This piece ties the last link of a finger mechanism to the gloved fingertip, so that the tip follows the link and feels its vibration. Measured from the rear of two side screws, with X forward along the top, the tip housing above it is 13 mm wide, takes 1.4 mm thread-forming screws from each side at x = 0 and 14.5, and has an underside that starts 9.1 mm below the rear screw and rises forward at 23° over the nail, while the knit fingertip below has to be sewn on by hand and neighbouring fingertips lie 20.5 mm apart. It carries 10 N in any direction, is worn over the knit at 0 to 45 °C, and is needed 1,000 times a year in a shop that makes moulds only above 1,500.

A thousand a year is below the mould limit, so I print it in PA12, which is tough enough for thin plates and kind to thread.

Two side plates, 1.1 mm thick, stand 13 mm apart and clasp the housing. A 1 mm sole joins them and follows the 23° slope, so the nail has a broad face to lie against. Over the plates it is 15.2 mm wide, which leaves room for screw heads beside the next finger.

The four screw holes are 1.7 mm for 1.4 mm screws. Even if one hole takes the whole 10 N, it sees only 10 / (1.4 × 1.1) = 6.5 MPa.

For sewing, each plate runs on below the sole and has two slots, 3.2 × 0.9 mm. The thread goes through a slot, round the plate's lower edge and into the knit, so it can be unpicked later. The plates' outer edges have a 0.4 mm chamfer, and each outer face has a panel sunk by 0.2 mm.

The model, in FreeCAD:

```python
"""Tip cradle. Two side plates on a sole; the slots take the stitches that hold the glove's tip."""

import FreeCAD as App
import Part
from FreeCAD import Vector

BLOCK = 11.5
M14 = 1.4
TIP_SCREWS = (0, 14.5)
SOLE_AT, SOLE_SLOPE, SOLE_T = -9.1, 23, 1.0  # the sole's upper face, against the housing; the nail lies under its lower face
PLATE_FACE, PLATE_T, SOLE_SPAN = 7.6, 1.1, (3.5, 17)
SMALL_HEAD = 2.5
PLATE, PLATE_EDGE = [(-2.2, -1), (-1.2, 2.2), (15.6, 2.2), (19, -3.9), (4, -10.2), (0.2, -8)], 0.4
PANEL_RIM, PANEL_DEEP = 1.0, 0.2  # a side plate's sunk panel
STITCH_AT, STITCH_Y, STITCH_SLOT = (5.8, 14.5), -1.2, (3.2, 0.9)  # along the sole, and under its face

SOLE = App.Placement(Vector(0, SOLE_AT, 0), App.Rotation(Vector(0, 0, 1), SOLE_SLOPE))


def discs(radius, *centres):
    return [Part.makeCylinder(radius, 2 * PLATE_FACE, Vector(x, y, -PLATE_FACE)) for x, y in centres]


def sole_box(x0, x1, y0, y1, half):
    box = Part.makeBox(x1 - x0, y1 - y0, 2 * half, Vector(x0, y0, -half))
    return box.transformed(SOLE.toMatrix())


def stitch_slot(x, y, length, width):
    r = width / 2
    h = length / 2 - r
    z = -PLATE_FACE
    outline = Part.Wire([
        Part.LineSegment(Vector(x - h, y - r, z), Vector(x + h, y - r, z)).toShape(),
        Part.Arc(Vector(x + h, y - r, z), Vector(x + h + r, y, z), Vector(x + h, y + r, z)).toShape(),
        Part.LineSegment(Vector(x + h, y + r, z), Vector(x - h, y + r, z)).toShape(),
        Part.Arc(Vector(x - h, y + r, z), Vector(x - h - r, y, z), Vector(x - h, y - r, z)).toShape(),
    ])
    slot = Part.Face(outline).extrude(Vector(0, 0, 2 * PLATE_FACE))
    return slot.transformed(SOLE.toMatrix())


points = [Vector(x, y, -PLATE_FACE) for x, y in PLATE[::-1]]
cradle = Part.Face(Part.makePolygon(points + points[:1])).extrude(Vector(0, 0, 2 * PLATE_FACE))
cradle = cradle.makeFillet(1.2, [e for e in cradle.Edges if abs(e.CenterOfMass.z) < 0.01])
plate = [f for f in cradle.Faces if f.CenterOfMass.z > PLATE_FACE - 0.01][0]
cradle = cradle.makeChamfer(PLATE_EDGE, [e for e in cradle.Edges if abs(e.CenterOfMass.z) > PLATE_FACE - 0.01])

panel = plate.makeOffset2D(-PANEL_RIM).extrude(Vector(0, 0, -PANEL_DEEP))
for keep in discs(SMALL_HEAD / 2 + PANEL_RIM / 2, *[(x, 0) for x in TIP_SCREWS]):
    panel = panel.cut(keep)
panel = panel.cut(sole_box(-BLOCK, 2 * BLOCK, -BLOCK, STITCH_Y + PANEL_RIM, PLATE_FACE + 1))
cradle = cradle.cut(panel).cut(panel.mirror(Vector(0, 0, 0), Vector(0, 0, 1)))

for x in STITCH_AT:
    cradle = cradle.cut(stitch_slot(x, STITCH_Y, *STITCH_SLOT))
for hole in discs(M14 / 2 + 0.15, *[(x, 0) for x in TIP_SCREWS]):
    cradle = cradle.cut(hole)

inside = PLATE_FACE - PLATE_T
cradle = cradle.cut(Part.makeBox(100, 100, 2 * inside, Vector(-50, -50, -inside)))
cradle = cradle.fuse(sole_box(*SOLE_SPAN, -SOLE_T, 0, inside)).removeSplitter()

result = cradle
Part.show(result)
```
